We need an upright piece that ties two horizontal aluminium plates into one stiff beam, in the arms and spokes of a small quadcopter. The plates are 1.5 mm thick and 40 mm apart, face to face.

Each plate has three slots in line, 45 mm apart, 11.5 mm long with round ends. They are 1.8 mm wide in the lower plate and 2.5 mm in the upper, which is lowered on last. In the arms, neighbours leave 108 mm of length, centred on the middle slot.

When someone lifts the craft by one corner of its cage, one piece may carry up to 50 N of shear between the plates. Two of the pieces also carry a flat 2.4 GHz antenna on their side, which must keep working. Air is damp and dusty, up to 35 °C. Every gram counts: there are 20 in a craft, 1,200 a year.

The antennas rule out metal, so this is 1.5 mm phenolic laminate, routed flat. It leaves 0.3 mm in the lower slots and 1 mm in the upper ones, for epoxy. The lower slots alone would let the top lean by several millimetres, and the upper ones forgive only 0.5 mm each way. So a jig must hold the piece square until the epoxy in the lower plate has set, and only then does the upper plate go on.

Three tabs a side, 10 mm long, stand 1.4 mm proud and so end just under the plates' outer faces. Their tips are chamfered to find the slots. Their roots have 0.9 mm reliefs, because a cutter can't leave a sharp corner there. The length of 107 mm leaves 0.5 mm at each end.

To save weight the middle is cut into slots, leaving 4 mm rails and ten bars 2.8 mm wide, which lean 23°. Over one 10 mm pitch, 50 N of shear puts 50 × 10 / 40 = 12.5 N along the plates into each bar. That bends it with 12.5 × 16 = 200 N mm, about 100 MPa. The laminate bears some 130 MPa, so this margin needs a load test. The windows' corners are rounded to 1.4 mm.

The part in CadQuery (millimetres):

```python
"""Web, drawn lying flat about its middle: x runs along the plates, y is up. The motor is toward -x, and the bars' tops lean that way."""

from math import hypot
import cadquery as cq

PLATE_T = 1.5
WEB_T = 1.5
LEAD_IN = 0.5
CUT_R = 0.9  # least inside radius of a routed edge
FRAME_GAP = 40
WEB_L, WEB_RAIL, WEB_PITCH, WEB_BAR, WEB_SLANT, WEB_BARS = 107, 4, 10, 2.8, 23, 10
TAB_L, TAB_H, WEB_TAB_PITCH, WEB_TABS = 10, PLATE_T - 0.1, 45, 3


def tabbed(length, height, pitch, count):
    """An upright plate with a row of tabs above and below, their roots relieved for the cutter."""
    reliefs = [
        ((k - (count - 1) / 2) * pitch + side * (TAB_L / 2 + CUT_R), end * height / 2)
        for k in range(count)
        for side in (-1, 1)
        for end in (-1, 1)
    ]
    plate = (
        cq.Workplane("XY")
        .rect(length, height)
        .extrude(WEB_T)
        .pushPoints(reliefs)
        .circle(CUT_R)
        .cutBlind(WEB_T)
    )
    tabs = (
        cq.Workplane("XY")
        .rarray(pitch, 1, count, 1)
        .rect(TAB_L, height + 2 * TAB_H)
        .extrude(WEB_T)
        .edges("|Z")
        .chamfer(LEAD_IN)
    )
    return plate.union(tabs)


def lattice(size, bars, radius):
    """The windows left in a rectangle by bars of (x, y, angle, width)."""
    windows = cq.Workplane("XY").rect(*size).extrude(WEB_T)
    for x, y, angle, width in bars:
        bar = (
            cq.Workplane("XY")
            .rect(2 * hypot(*size), width)
            .extrude(WEB_T)
            .rotate((0, 0, 0), (0, 0, 1), angle)
            .translate((x, y, 0))
        )
        windows = windows.cut(bar)
    return windows.edges("|Z").fillet(radius)


outline = tabbed(WEB_L, FRAME_GAP, WEB_TAB_PITCH, WEB_TABS)
bars = [((k - (WEB_BARS - 1) / 2) * WEB_PITCH, 0, 90 + WEB_SLANT, WEB_BAR) for k in range(WEB_BARS)]
slots = lattice((WEB_L - 6, FRAME_GAP - 2 * WEB_RAIL), bars, 1.4)

result = outline.cut(slots)
```
